- Inside a large suction cup, the sheet needs something firm to be drawn against, or the soft skirt is crushed and the sheet slides.
- Datum: the underside of the cup's metal plate, and its axis. The flat underside is 116 mm in diameter.
- Skirt: starts 67 mm from the axis at the datum and flares to a lip 27 mm below it.
- Air port: 11.8 mm hole in the plate, 31 mm from the axis. It must draw from the whole space inside the skirt, also with a sheet in place.
- Load: up to 2 kN from the vacuum at -80 kPa.
- Touches oily steel sheet, 5 to 40 °C; must not mark it.
- 1600 a year.

Oil and unmarked sheets point to nitrile, and 1600 a year repay a simple mould. The part is a ring, glued to the plate by its flat face.

Its outside is 116 mm, the full flat of the plate. The 10 mm wall leaves a 96 mm opening, well clear of the port, whose far edge is 37 mm from the axis. At 19 mm high it ends 8 mm above the free lip, so the skirt seals first and the sheet then settles on the ring.

Six notches, 6 mm wide and 4 mm deep, cross the free face. Without them the sheet would close the ring and cut the port off from the skirt. About 2970 mm² of face is left, so 2 kN presses with 0.7 N/mm².

The notches open toward the free face, so the ring leaves a one-piece cavity straight; a flat lid forms the glued side.

CAD program (FreeCAD, mm):

```python
"""Cup rest, drawn upside down: z = 0 is the glued face, on the plate's underside, and z points down to the sheet."""

import FreeCAD as App
import Part
from FreeCAD import Vector

REST_D, REST_WALL, REST_H, REST_NOTCH, REST_NOTCHES = 116, 10, 19, (6, 4), 6


def disc(d, z0, z1):
    """A round about z from z0 to z1."""
    return Part.makeCylinder(d / 2, abs(z1 - z0), Vector(0, 0, min(z0, z1)))


# vacuum draws the sheet against this ring under the plate; its notches let the air out of the skirt
rest = disc(REST_D, 0, REST_H).cut(disc(REST_D - 2 * REST_WALL, 0, REST_H))
notch = Part.makeBox(
    2 * REST_WALL,
    REST_NOTCH[0],
    REST_NOTCH[1],
    Vector((REST_D - REST_WALL) / 2 - REST_WALL, -REST_NOTCH[0] / 2, REST_H - REST_NOTCH[1]),
)
for i in range(REST_NOTCHES):
    rest = rest.cut(notch.rotated(Vector(0, 0, 0), Vector(0, 0, 1), i * 360 / REST_NOTCHES))

result = rest.removeSplitter()
Part.show(result)
```
